This wheel turns between the bows of a pool robot and sweeps floating leaves into a tray. The owner takes it out by hand to clear hair.

Measured along the axle from the floor of the drive coupling's slot, in mm:

- The roof is 34 above the axle, and the scoop at least 36 below it. Twigs of 4 mm should pass.
- The coupling's slot is 4.5 deep. It is 3.3 wide, narrows to 2.3 from 4.2 before the axle to its closed end at 9.1, and is open on the other side. The wheel must seat at one angle only.
- Two sprung fingers beside the slot reach to 12.5, within 17 of the axle. Their barbs, from 9 to 12.5, close to 6.55 from the axle.
- The coupling reaches back 12 behind the slot's floor. The drive's fixed nose, 20 across, ends 12.7 behind that floor.
- The far end turns on an 8.6 stub that stands on a plate at 149 and reaches back to 143.5.
- Torque up to 0.3 N m, about 60 rpm. Sun and chlorine; 30,000 a year.

Four blades on a tube fill the room available. At 29 mm radius they leave about 5 mm to the roof and 7 mm to the scoop, enough for the twigs. They are bent by 33° so that they scoop, and run 160 mm. Their inner corners are cut away near the drive, so they swing out past the coupling and its fingers.

Two prongs carry the torque. The one that enters first is 2 mm wide and passes into the narrow part of the slot. The other is 3 mm wide and butts on the step if it comes first, so only one angle goes home. At 0.3 N m each prong takes about 21 N.

A pointed ridge on either side of the 13 mm tube stands 7.5 mm from the axle. The fingers' barbs spring over it and then draw the wheel in. The far end has a 9 mm bore, loose enough on the stub to tilt in.

It is injection moulded in PP, pulled along the axle both ways, so everything thickens toward the parting in the middle.

The part in CadQuery (millimetres):

```python
"""Collector. Four scooped blades on a tube; all of it thickens toward the middle, where the mould parts.
z runs along the axle, away from the drive; the floor of the coupling's slot lies at z = 35, and the slot is open toward +y."""

import math
import cadquery as cq

WALL = 2.5
DRAFT = math.tan(math.radians(0.6))  # on ribs, bosses and bores
ROOF = 128  # underside of the plate that bridges the floats
FLOAT_IN = (95, 93.5)
COLLECTOR_Z = 94
COLLECTOR_R = 29
COLLECTOR_BLADES = 4
COLLECTOR_X, BLADE_T = (-90, 70), 1.5  # the blades end short of the drive, so that they swing out past it
COLLECTOR_POSE, BLADE_SCOOP = 29, 33  # degrees: the front blade's tip below the axle, and its bend from the radius
COLLECTOR_EXIT = 151  # degrees from the bow, downward: it clicks out astern, between two blades
HUB_D = 13
HUB_BORE = 9
HUB_RIDGE = 7.5
PRONGS = ((-9, 2, 0.9), (9.5, 3, 0.2))
PRONG_ROOT = 5
SHAFT_END = 32.5
CONNECTOR_FLOOR = SHAFT_END + WALL
SLOT_H = 4.5
FINGER_L = 12.5


def both_sides(half):
    """A whole outline from its right half."""
    return [*half, *[(-p[0], *p[1:]) for p in reversed(half)]]


def turned(profile):
    """The solid of revolution of a closed profile (r, z)."""
    return cq.Workplane("XZ").polyline(profile).close().revolve(360, (0, 0, 0), (0, 1, 0))


def wall_x(wall, z):
    return wall[0] + (wall[1] - wall[0]) * z / ROOF


COLLECTOR_SEAT = wall_x(FLOAT_IN, COLLECTOR_Z) - 1
RIDGE_ANGLE = math.acos(HUB_D / 2 / HUB_RIDGE)  # of a ridge's flanks, which are tangent to the tube
COLLECTOR_ENDS = [COLLECTOR_SEAT - x for x in reversed(COLLECTOR_X)]  # along its drive's axle
COLLECTOR_MIDDLE = sum(COLLECTOR_ENDS) / 2

(near, far), middle, tube = COLLECTOR_ENDS, COLLECTOR_MIDDLE, CONNECTOR_FLOOR + SLOT_H + 0.5
grow, reach = DRAFT * (far - middle), COLLECTOR_R - BLADE_T
bend = reach / 2 / math.sin(math.radians(BLADE_SCOOP))  # radius of the blade's arc, which leaves the axle along x


def on_blade(r, out):
    """The point beside the blade's arc, out from it, where the arc is r from the axle."""
    a = 2 * math.asin(r / 2 / bend)
    return (bend + out) * math.sin(a), (bend + out) * math.cos(a) - bend


def blade_outline(z, t):
    """A round-ended arc slot, t wide, at height z."""
    root = HUB_D / 2 - 0.7
    return (
        cq.Workplane("XY", origin=(0, 0, z))
        .moveTo(*on_blade(root, t / 2))
        .threePointArc(on_blade(reach / 2, t / 2), on_blade(reach, t / 2))
        .tangentArcPoint(on_blade(reach, -t / 2), relative=False)
        .threePointArc(on_blade(reach / 2, -t / 2), on_blade(root, -t / 2))
        .tangentArcPoint(on_blade(root, t / 2), relative=False)
        .close()
        .val()
    )


def prong_outline(tip, width, r, z, grow):
    """A prong's section at height z, grown all round."""
    length = abs(tip) - PRONG_ROOT
    outer, inner = (">Y", "<Y") if tip > 0 else ("<Y", ">Y")
    return (
        cq.Sketch()
        .rect(width + 2 * grow, length + 2 * grow)
        .vertices(outer)
        .fillet(r + grow)
        .reset()
        .vertices(inner)
        .fillet(0.2 + grow)
        .reset()
        .moved(cq.Location(cq.Vector(0, math.copysign(PRONG_ROOT + length / 2, tip), z)))
    )


sections = [blade_outline(z, t) for z, t in ((near, BLADE_T), (middle, BLADE_T + 2 * grow), (far, BLADE_T))]
room_h = CONNECTOR_FLOOR + FINGER_L + 2 - (near - 1)
room = cq.Solid.makeCone(17 + DRAFT * room_h, 17, room_h, cq.Vector(0, 0, near - 1))
blade = cq.Workplane(obj=cq.Solid.makeLoft(sections, True)).cut(cq.Workplane(obj=room))  # room for the coupling and its fingers

collector = turned([(0, tube), (HUB_D / 2 - 0.1, tube), (HUB_D / 2 + grow, middle), (HUB_D / 2, far), (0, far)])
for k in range(COLLECTOR_BLADES):
    angle = 90 + COLLECTOR_EXIT - COLLECTOR_POSE + BLADE_SCOOP + k * 360 / COLLECTOR_BLADES
    collector = collector.union(blade.rotate((0, 0, 0), (0, 0, 1), angle))

ridges = []
for apex in (HUB_RIDGE - 0.08, HUB_RIDGE - 0.08 + 1.16 * DRAFT * (middle - tube)):
    flank = [(apex - 2.4, -2.4 / math.tan(RIDGE_ANGLE)), (apex, 0), (apex - 2.4, 2.4 / math.tan(RIDGE_ANGLE))]
    ridges.append(both_sides(flank))
collector = collector.union(
    cq.Workplane("XY", origin=(0, 0, tube))
    .polyline(ridges[0])
    .close()
    .workplane(offset=middle - tube, origin=(0, 0, tube))
    .polyline(ridges[1])
    .close()
    .loft(ruled=True)
)

foot = CONNECTOR_FLOOR + 0.5
for tip, width, r in PRONGS:
    collector = collector.union(
        cq.Workplane("XY")
        .placeSketch(
            prong_outline(tip, width, r, foot, 0),
            prong_outline(tip, width, r, middle, DRAFT * (middle - foot)),
        )
        .loft(ruled=True)
    )

collector = collector.cut(
    turned([(0, tube), (HUB_BORE / 2, tube), (HUB_BORE / 2 - grow, middle - 1), (0, middle - 1)])
).cut(
    turned([(0, far), (HUB_BORE / 2 + 0.3, far), (HUB_BORE / 2, far - 0.4), (HUB_BORE / 2 - grow, middle + 1), (0, middle + 1)])
)

result = collector
```
